Cables leaving a row of rack sockets are tied down on this part, so that a tug stops here.

It lies on two steel shelves. The datum is the centre of their four studs, at the height of the shelf tops: x across, y back, z up, in mm. The 6-32 studs are at x ±204.4, y ±43.5, stand 6.4 high and may be 0.5 out of place. Their nuts have toothed washers 8.7 across, which must also earth the part. The shelves reach in to x ±190.5, and the side walls stand at x ±215.9. Below the part, 9 mm is free for ties. Behind, stay within y 78.

It carries 50 N of spread cables with 2 mm of sag at most, and a 100 N pull on any one cable. At least 12 cables, each up to 12 thick, need their own ties, up to 7.6 wide. Leave a flat 24 x 10 for a label. Mass 620 g at most. Dry indoor use, 3,000 a year.

The span between the studs is 409 mm, and even without slots a flat 1.5 mm sheet would sag about 7 mm under the cables. Turning up a 9.5 mm lip at front and rear brings that to 0.4 mm. The part weighs about 545 g in 1.5 mm galvanised steel; 2 mm sheet would exceed the mass limit.

Ties pass through round-ended slots of 31.75 x 4.8 mm at a pitch of 25.4 mm, which leaves 20.6 mm of floor under each cable. The middle row of 15 gives 14 places side by side. The rows are 19 mm apart, closer than a slot is long, so they are staggered to keep the slots from joining.

One turret tool punches all 43 slots, and the burrs are brushed off to spare the ties. Holes of 5 mm let the studs stand out of place, and the washers still cover them. The powder coat is masked under the two rear nuts for the earth path. The label fits on the floor behind the last row.

The model, in FreeCAD:

```python
"""Tray. Origin: the middle of the underside."""

import FreeCAD as App
import Part
from FreeCAD import Vector

DEPTH = 127
SHEET, BEND_R = 1.5, 1.5
RAIL_L = 431.8
TRAY_L, TRAY_D, TRAY_H = 424, 110, 9.5
TIE_SLOT_L, TIE_SLOT_W, TIE_PITCH, TIE_ROW_PITCH = 31.75, 4.8, 25.4, 19
TIE_ROWS = (14, 15, 14)
STUD_INSET = 11.5  # from the wall, and from the tray's front and rear
STUD_HOLE = 5  # takes up the scatter of the bends and stays covered by the nut
WALL_X = RAIL_L / 2
TRAY_Y = DEPTH - TRAY_D / 2
STUD_X = WALL_X - STUD_INSET
STUD_YS = (DEPTH - TRAY_D + STUD_INSET, DEPTH - STUD_INSET)
STUDS = [(side * STUD_X, y) for side in (-1, 1) for y in STUD_YS]
TIE_YS = (-TIE_ROW_PITCH, 0, TIE_ROW_PITCH)


def rounded_block(depth, z, radius):
    """Block as long and high as the tray, its two long bottom edges rounded."""
    block = Part.makeBox(TRAY_L, depth, TRAY_H, Vector(-TRAY_L / 2, -depth / 2, z))
    edges = [
        e
        for e in block.Edges
        if abs(e.CenterOfMass.x) < 1e-6 and abs(e.CenterOfMass.z - z) < 1e-6
    ]
    return block.makeFillet(radius, edges)


# floor, with a lip turned up at front and rear
inside = rounded_block(TRAY_D - 2 * SHEET, SHEET, BEND_R)
tray = rounded_block(TRAY_D, 0, BEND_R + SHEET).cut(inside)

# staggered slots for cable ties, and holes for the studs
r = TIE_SLOT_W / 2
h = TIE_SLOT_L / 2 - r
outline = Part.Wire([
    Part.Arc(Vector(r, h, 0), Vector(0, h + r, 0), Vector(-r, h, 0)).toShape(),
    Part.LineSegment(Vector(-r, h, 0), Vector(-r, -h, 0)).toShape(),
    Part.Arc(Vector(-r, -h, 0), Vector(0, -h - r, 0), Vector(r, -h, 0)).toShape(),
    Part.LineSegment(Vector(r, -h, 0), Vector(r, h, 0)).toShape(),
])
slot = Part.Face(outline).extrude(Vector(0, 0, SHEET))
slots = [
    slot.translated(Vector((i - (count - 1) / 2) * TIE_PITCH, y, 0))
    for y, count in zip(TIE_YS, TIE_ROWS)
    for i in range(count)
]
stud_holes = [
    Part.makeCylinder(STUD_HOLE / 2, SHEET, Vector(x, y - TRAY_Y, 0))
    for x, y in STUDS
]
tray = tray.cut(slots + stud_holes)

result = tray
Part.show(result)
```
